A cable bundle 14.4 mm across rises through the hollow shaft of a robot's waist reducer. The shaft spins at up to 1500 rpm and must never touch the bundle. Design the piece that keeps them apart. All heights are from the reducer's slow output face.

- Spinning bore: 21 mm, from 1 below the face to 62.5 below, including a pulley. The heads of the pulley's six screws spin with it, down to 65.5 below.
- Output face: flat ring from 26.9 mm diameter outward. It turns with the piece.
- Plate on that face: hole 19.7 mm, with a recess 31.2 across and 2 deep on its underside; its top is 10.5 above the face.
- The piece goes in from above, before the plate, and must stay put without tools.
- The cables twist slowly inside it and must not chafe at either end.
- It carries no load but the cables' rubbing. Quantity: 100 a year.

Between a 14.4 mm bundle and a 21 mm spinning bore there is 3.3 mm a side. I split it into a 1.5 mm wall, 0.75 mm of air to the shaft and about 1 mm for the cables. That gives a tube 19.5 mm outside and 16.5 inside.

Acetal slides well on cable jackets and turns cleanly from rod, with no tooling. A collar 31 mm across and 1.9 mm thick rests on the slow output face and is trapped by the plate above, so no screw is needed. A collar of the recess's full 2 mm would leave no play, and one turned slightly too thick would hold the plate off the steel face. So the collar is turned to 1.85-1.9 mm. The play of up to 0.15 mm lets the tube's lower end swing about 0.3 mm, and the plate's hole adds 0.1, within the 0.75 mm of air.

The tube reaches 66 mm down, 3.5 past the pulley and 0.5 past its screw heads, so no cable meets a spinning edge. Upward it reaches 12 mm, which lines the plate's hole and stands 1.5 mm proud of it. Both inner rims have 0.5 mm chamfers where the cables bend out.

The model, in CadQuery:

```python
"""Waist sleeve."""

import math
import cadquery as cq

GAP = 1  # between two links
LEAD = 0.5  # lead-in chamfers
PILOT = 2.5  # depth of the recesses that centre a link on its reducer
BASE_H = 201
UNIT20 = dict(out=19, bore=21, shaft=26)  # hollow strain wave units
J1_SEAT = 175
COLLAR_T, COLLAR_OVER = 2, 5  # room for the cable sleeves' collars: depth of the plate's recess, and how much wider than the reducer's shaft they are
COLLAR_PLAY = 0.1  # a collar is thinner than its recess, so that the plate bears on steel; turned to +0/-0.05


def broken(points):
    """A profile of (r, z) or (r, z, chamfer), with its chamfers worked out."""
    out = []
    for k, (r, z, *cut) in enumerate(points):
        for r2, z2, *_ in (points[k - 1], points[(k + 1) % len(points)]) if cut else ():
            share = cut[0] / math.hypot(r2 - r, z2 - z)
            out.append((r + (r2 - r) * share, z + (z2 - z) * share))
        out += [] if cut else [(r, z)]
    return out


TABLE_FACE = BASE_H + GAP - J1_SEAT - UNIT20["out"]  # the shoulder's foot over the reducer's output


def sleeve_r(unit):
    return unit["bore"] / 2 - 0.75


unit = UNIT20
wall = 1.5
length = 66
nose = TABLE_FACE + PILOT + 1.5

outer, collar, top = sleeve_r(unit), (unit["shaft"] + COLLAR_OVER) / 2, COLLAR_T - COLLAR_PLAY
sleeve = (
    cq.Workplane("XZ")
    .polyline(broken([(outer - wall, nose, LEAD), (outer, nose, 0.3), (outer, top), (collar, top, 0.3), (collar, 0, 0.3), (outer, 0),
                      (outer, -length, 0.3), (outer - wall, -length, LEAD)]))
    .close()
    .revolve(360, (0, 0, 0), (0, 1, 0))
)

result = sleeve
```
